- Holds one file of four sealed batteries to the painted steel floor of a carried battery module.
- Each battery weighs 1.8 kg and covers 90 mm across by 101 mm along. Measured from one end wall's inner face, the file runs from 8 to 486.4 mm; the other wall is at 494.4 mm.
- Plastic spacers between the batteries stand on the same line.
- On its inner side the file stands against a second one. On its outer side, hard strips on the case wall, one low and one high, stand 1.2 mm off the batteries. A rubber pad fills the 8 mm at each end.
- Load: 15 g knocks in any horizontal direction. There is no clamp.
- The batteries are lowered in from above and replaced every few years in a workshop.
- Above the 70 mm high batteries, only 3.6 mm of the case's inside height is left for this part and for a sponge pad.
- 0 to 40 °C, indoors; 4,000 a year.

A knock of 15 g makes each battery push with 1.8 x 9.81 x 15 = 265 N. Double-sided foam tape takes this in shear over a large area, needs no room at the sides and lets each battery go straight down.

One strip, 470 x 30 mm, serves the whole file and its spacers. It ends 4.2 mm inside the end batteries, so they have 96.8 mm of tape under them: 265 / (96.8 x 30) = 0.09 MPa. The tape must be proved at that stress, warm as well as cold.

The knock acts at half the battery's height, 35 mm above the tape, so it also tips the battery, most of all across the 30 mm width. The strips on the wall stop its top after 1.2 mm, when the tape's edge has stretched by about 15 x 1.2 / 70 = 0.26 mm. The proof is therefore made with an end battery in the case, pushed at half height with 265 N: across the file towards the strips, and along it away from the rubber pad, with no spacer in front, so that there the tape alone takes the push.

The foam is 1 mm thick, which evens out small steps between battery and floor and leaves 2.6 mm for the sponge above. A steel-rule die cuts the strip, with 2 mm corner radii so that the ends do not lift. New batteries get new tape.

CAD program (build123d, mm):

```python
"""Floor tape. The origin is the middle of its underside, not the end wall; x runs along the file."""

from build123d import *

PAD_HOLE = 9
NOTCH = (12, 10)
TAPE = (470, 30, 1)                                 # double-sided foam tape under each file of batteries
CORNER_R = 2


def corners(length, width, notches=()):
    """The outline of a die-cut rectangle, with notches in one long edge."""
    x, y, half, deep = length / 2, width / 2, NOTCH[0] / 2, NOTCH[1]
    edge = [(at + dx, dy - y) for at in notches for dx, dy in ((-half, 0), (-half, deep), (half, deep), (half, 0))]
    return [(-x, -y), *edge, (x, -y), (x, y), (-x, y)]


def die_cut(length, width, thickness, holes=(), notches=()):
    with BuildPart() as pad:
        with BuildSketch() as blank:
            Polygon(corners(length, width, notches), align=None)
            fillet(blank.vertices(), CORNER_R)
            if holes:
                with Locations(holes):
                    Circle(PAD_HOLE / 2, mode=Mode.SUBTRACT)
        extrude(amount=thickness)
    return pad.part


result = die_cut(*TAPE)
```
